Crushed stone drops from a crusher onto a belt that is narrower than the outlet. A board on each side must lead it inward. Sideways distances are from the belt's middle, heights from the ground.
- Crusher: inner wall at 600 mm, underside at 1,095.
- Conveyor side plate: inner face at 660 mm, top edge at 880. It carries the board.
- Belt: its edge is at 505 mm; at 440 mm its surface is about 801 high. Steel must not touch it.
- A rubber strip closes the gap to the belt. It is 10 mm thick and is held under an 8 mm bar by four M10 x 30 bolts, 960 mm apart, from above.
- Length: from 70 mm ahead of the outlet to an end plate 3,230 mm behind the outlet's front edge.
- Damp limestone and concrete up to 100 mm, 250 t/h.
- 80 a year, the same for both sides.

The stone must land on a slope, and the slope needs a support outside the stream. One 10 mm plate in S235 gives both: cut 3,300 mm long and folded lengthwise into a narrow roof.

The outer leg stands upright against the side plate and overlaps it by 30 mm for welding. The fold has an outside radius of 46 mm. Its top is at 1,088, which leaves 7 mm under the crusher, and 614 mm from the middle. That is outside the crusher's wall at 600, so falling stone always lands on the inner side.

The inner leg slopes at 57°, steep enough for damp rubble to slide. It ends 440 mm from the middle, 65 mm inside the belt's edge, and about 50 mm above the belt, where the rubber takes over.

Four M10 threads are cut straight into the slope, 45 mm up from its edge. The plate gives them 10 mm, one bolt diameter, and no nuts are needed behind.

The model, in OpenSCAD:

```openscad
// Skirt board. x runs from the middle of its length, y from the side plate's
// inner face (660 from the belt's middle) in toward the belt, z from the ground.

$fn = 96;
eps = 0.01;

M10 = 10;
SKIRT_BOARD_SECTION = [[0, 850], [0, 1196], [220, 860]];  // outer face, as [y, z]
SKIRT_BEND_RADIUS = 46;  // outside
SKIRT_BOARD_T = 10;
SKIRT_BOARD_LENGTH = 3300;
SKIRT_BOLT_XS = [for (k = [0:3]) -1440 + 960 * k];
SKIRT_BOLT_UP = 45;  // from the lower edge, up the slope

foot = SKIRT_BOARD_SECTION[0];
peak = SKIRT_BOARD_SECTION[1];
edge = SKIRT_BOARD_SECTION[2];
lean = atan2(edge[0] - peak[0], peak[1] - edge[1]);  // slope from the vertical
bend = peak + [SKIRT_BEND_RADIUS, -SKIRT_BEND_RADIUS / tan(lean / 2)];

function polar(r, a) = r * [cos(a), sin(a)];

function arc(centre, r, from, to, steps = 64) =
    [for (i = [0:steps]) centre + polar(r, from + (to - from) * i / steps)];

// The section of the bent sheet.
module strip() {
    polygon(concat(
        [foot],
        arc(bend, SKIRT_BEND_RADIUS, 180, lean),
        [edge, edge - polar(SKIRT_BOARD_T, lean)],
        arc(bend, SKIRT_BEND_RADIUS - SKIRT_BOARD_T, lean, 180),
        [foot + [SKIRT_BOARD_T, 0]]
    ));
}

// leads the product onto the belt
difference() {
    rotate([90, 0, 90])
        linear_extrude(height = SKIRT_BOARD_LENGTH, center = true)
            strip();

    // y runs up the slope, z into the sheet
    translate([0, edge[0], edge[1]])
        rotate([90 + lean, 0, 0])
            for (x = SKIRT_BOLT_XS)
                translate([x, SKIRT_BOLT_UP, -eps])
                    cylinder(d = M10, h = SKIRT_BOARD_T + 2 * eps);
}
```
